- Sits between a bearing and its locknut at the lower end of a lifting screw, and passes on the nut's clamp.
- Shaft: 20 mm, threaded M20 × 1 for the nut.
- Bearing above: inner ring 32 mm outside; the outer ring must stay free.
- The housing's floor below the bearing is 10 mm deep, with a 38 mm hole.
- Locknut: 32 mm outside, 9 mm high, with slots for a hook spanner and a locking screw in its side. Both must be reached on the bench.
- Clamp: about 10 kN.
- 800 a year, greased and indoors.

Without a spacer the nut would sit inside the 38 mm hole, with 3 mm around it and no way in for a hook spanner. The hole is 10 mm deep, so the spacer is 11 mm long. The whole nut then hangs clear of the housing by 1 mm, with its slots and side screw open.

The outside is 28 mm. That lies within the inner ring's 32, so the spacer can't touch the outer ring, and it passes the hole with 5 mm to spare all round. The bore is 20.1 mm, to slide over the thread.

The ring has 298 mm² of section, so 10 kN gives 34 MPa. C45 bar, turned, bored and blackened, is ample. Both ends have 0.5 mm chamfers.

The model, in CadQuery:

```python
"""Bearing spacer."""

import cadquery as cq

LEAD = 0.5  # lead-in chamfer
NUT_SPACER = (28, 20.1, 11)  # outside, bore, length: it brings the locknut out of the housing, to its spanner and its locking screw


def ring(outer, inner, length, edge=LEAD):
    return (
        cq.Workplane("XY")
        .circle(outer / 2)
        .circle(inner / 2)
        .extrude(length)
        .faces("<Z or >Z")
        .edges()
        .chamfer(edge)
    )


outside, bore, length = NUT_SPACER
result = ring(outside, bore, length)
```
